- Joins a car pallet's hollow leg post to the solid foot below it.
- Above: a square steel post, 100 x 100 mm outside, 5 mm wall, outer corners R8. Its end stands on the part. It is open at the top, level with the pallet's deck. When pallets are stacked, the next one's foot comes down inside it and stands on the part with a flat tip 42 mm across.
- Below, on the same axis: a round steel foot with a flat top 86 mm across. A spigot 39.6 mm in diameter and 8 mm long rises from it and centres it.
- Load: up to 18 kN straight down, when the loaded pallet rocks on two diagonal legs.
- Nothing may stand out past the post's sides, as robots drive close by.
- Damp underground garage.
- 160 a year.

The foot's top, 86 mm across, is smaller than the post's 90 mm inside width. Its force can't run straight into the walls; the plate has to carry it outward. At 10 mm thick, the shear around the foot's edge is 18,000 N / (π x 86 x 10 mm²), about 7 MPa. The post's walls bear on average 11 mm outside that edge, so the plate also bends: 6 x 18,000 N x 11 mm / (π x 86 mm x (10 mm)²), about 44 MPa. S355 yields at 355 MPa, so it has ample reserve and the plate stays stiff.

The outline repeats the post's 100 x 100 mm with R8 corners, so nothing stands out once the weld round the post, laid in a bevel on the post's end, is ground flush. A 40 mm hole takes the 39.6 mm spigot with 0.4 mm of play, which centres the foot for welding without a jig. The spigot ends 2 mm below the plate's upper face, so a stacked pallet's foot stands on the plate. Centred, its 42 mm tip bears only on a ring 1 mm wide round the hole, 129 mm²; even 18 kN there is 140 MPa, which S355 bears.

A flat piece with two holes needs only laser cutting. It is welded to post and foot and painted with the pallet against the damp. Paint alone won't do, though: a plate without a drain closes the bottom of the open post, and water that drips from the cars stands in it and rusts the leg from inside. So the plate has a drain: an 8 mm hole in one corner, 38 mm from the axis both ways, which clears the foot's edge by 6.7 mm and the post's walls by 3 mm. The 2 mm recess over the spigot lies too low to drain through it, so it is filled flush with sealant after painting.

The part in CadQuery (millimetres):

```python
"""Leg plate."""

import cadquery as cq

POST = (100, 100, 5, 8)
LEG_PLATE_T = 10
FOOT_SPIGOT = 40  # the recess left over the spigot is filled with sealant after painting
DRAIN_D, DRAIN_AT = 8, 38  # lets water out of the open post, between the foot's edge and the walls

plate = (
    cq.Workplane("XY")
    .rect(POST[0], POST[1])
    .extrude(LEG_PLATE_T)
    .edges("|Z")
    .fillet(POST[3])
)
plate = plate.cut(cq.Workplane("XY").circle(FOOT_SPIGOT / 2).extrude(LEG_PLATE_T))
plate = plate.cut(
    cq.Workplane("XY")
    .center(DRAIN_AT, DRAIN_AT)
    .circle(DRAIN_D / 2)
    .extrude(LEG_PLATE_T)
)

result = plate
```
